Four vertical lead screws raise the deck of a transport robot, and each hangs from a matched pair of angular-contact bearings, 15 × 32 × 18 mm together. Design the piece that holds one pair in the robot's top plate. All heights are from the plate's underside.

The plate is 7.94 mm thick with a 38.3 mm hole on the screw's axis. A belt pulley sits on the bearings' inner rings, 5 mm above the datum, and nothing else may rise above the plate's upper face. Below, the screw is 20 mm thick and its nut comes up to 34 mm under the datum. The screw pulls down with up to 1.9 kN at the motor's peak. Yearly need: 100.

The pull is downward, so the outer rings should rest on a solid lip and not on a clip. I hang a flanged cup under the plate, turned from C45 bar with spigot, bearing bore and groove in one chucking, so the screw stands true to the plate's hole.

The body is 60 mm in diameter and 18 mm deep, which leaves 16 mm over the nut. The lip is 5 mm thick with a 27 mm bore, clear of the 20 mm screw. In shear it carries 1,900/(π × 32 × 5) = 4 MPa. The bearings start 13 mm below the datum, which puts their top at the required 5 mm. A circlip in a groove above keeps them in when the screw is pushed up.

The 38 mm spigot centres the cup and ends 7.7 mm up, just under the plate's upper face. Four M5 screws from below, on a 48 mm circle, take about 475 N each.

CAD program (CadQuery, mm):

```python
"""Screw housing. Hangs under the top plate; the origin lies on the plate's underside."""

import cadquery as cq

T_PLATE = 7.94
CLEAR = {3: 3.4, 4: 4.5, 5: 5.5, 6: 6.6, 8: 9}  # clearance holes, ISO 273 medium
LEAD_IN = 0.5
RIM_Z = 224
TOP_Z = RIM_Z - T_PLATE
JACK_BEARING = (15, 32, 18)  # 7002 pair
HOUSING_D, HOUSING_H, HOUSING_SPIGOT, HOUSING_PCD, HOUSING_LIP = 60, 18, (38, 7.7), 48, (27, 5)
CLIP_GROOVE = (33.7, 1.3)  # DIN 472, 32 x 1.2
JACK_BEARING_Z = TOP_Z - HOUSING_H + HOUSING_LIP[1]


(spigot, top), seat, bore = HOUSING_SPIGOT, JACK_BEARING_Z - TOP_Z, JACK_BEARING[1]
groove = seat + JACK_BEARING[2]

housing = (
    cq.Workplane("XY")
    .circle(HOUSING_D / 2)
    .extrude(-HOUSING_H)
    .faces(">Z").edges().chamfer(LEAD_IN)
    .faces(">Z").workplane()
    .circle(spigot / 2)
    .extrude(top)
    .faces(">Z").edges().chamfer(LEAD_IN)
    .faces(">Z").workplane()
    .cboreHole(HOUSING_LIP[0], bore, top - seat)
    .faces(">Z").edges(cq.selectors.RadiusNthSelector(0)).chamfer(0.3)
)

clip_groove = (
    cq.Workplane("XY", origin=(0, 0, groove))
    .circle(CLIP_GROOVE[0] / 2)
    .extrude(CLIP_GROOVE[1])
)

result = (
    housing.cut(clip_groove)
    .copyWorkplane(cq.Workplane("XY"))
    .polarArray(HOUSING_PCD / 2, 45, 360, 4)
    .hole(CLEAR[5])
)
```
